Each shot of a tagging head turns a small ratchet by one tooth. Something has to keep the wheel from turning back. Datum: needle axis y = 0, nose end z = 0; mm.

- Ratchet: axis at (2, 18), 16 teeth, tip radius 6, root radius 4.9. At rest, a tooth's stop face on the −y side lies 0.4 to 0.5 below the axis. It must not rise.
- Backward force at the tooth: about 4 N.
- Turning forward, the teeth must pass by themselves.
- Fixing points: two 2 mm pins at (−5.4, 46) and (−5.4, 51).
- The part lies in a recess 1 mm deep. The recess wall is at y −6.6 beside the wheel, and at y −7.9 beside the pins.
- It must be possible to push it off the wheel with tweezers.
- One per head, 200 heads a year.

A separate pawl with pivot and spring would crowd a 1 mm recess, so this is one flat spring. It is laser cut from hard 301 strip, 0.8 mm thick, and tumbled.

A broad head sits on both pins, in reamed holes, so it can't turn. From it a finger 0.8 mm wide runs 23 mm down to a hooked toe. The finger passes 0.2 mm outside the tooth tips. The toe's flat underside stands over the tooth's stop face, and its sloping upper side leads back into the finger.

The toe reaches to 4.75 mm from the wheel's axis, so it rests on the wheel with light pressure. A passing tip pushes it out by 1.25 mm. The stress is 3 × 190,000 × 0.8 × 1.25 / (2 × 23.3²) = 525 MPa, which suits hard spring strip. Pushed out, the finger still clears the recess wall by 0.35 mm.

The part in CadQuery (millimetres):

```python
"""Check pawl, drawn flat: x and y here are the head's y and z. A spring finger whose toe stands on the level tooth of the ratchet; it is drawn 0.2 mm into the next one, on which it presses."""

import cadquery as cq

LEAF_T = 0.8
LEAF_R = 1.1
WHEEL_AT = (2, 18)
TOOTH_TIP = 6
PAWL_ROOT = 43
PAWL_TOP = 54
PAWL_TOE = (-4.75, -0.32)
PAWL_PINS = [(-5.4, 46), (-5.4, 51)]
GUIDE_PIN = 2

toe_y, toe_z = (a + b for a, b in zip(WHEEL_AT, PAWL_TOE))
finger = WHEEL_AT[0] - TOOTH_TIP - 0.2
outline = [
    (finger - LEAF_T, toe_z),
    (toe_y, toe_z),
    (finger, toe_z + 1.8),
    (finger, PAWL_ROOT - 2),
    (finger + 1, PAWL_ROOT),
    (finger + 1, PAWL_TOP),
    (-7.6, PAWL_TOP),
    (-7.6, PAWL_ROOT),
    (finger - LEAF_T, PAWL_ROOT - 2),
]
pawl = (
    cq.Workplane("XY")
    .polyline(outline)
    .close()
    .extrude(LEAF_T)
    .edges("|Z")
    .edges("<X")
    .fillet(LEAF_R)
    .faces(">Z")
    .workplane(origin=(0, 0, 0))
    .pushPoints(PAWL_PINS)
    .hole(GUIDE_PIN)
)

result = pawl
```
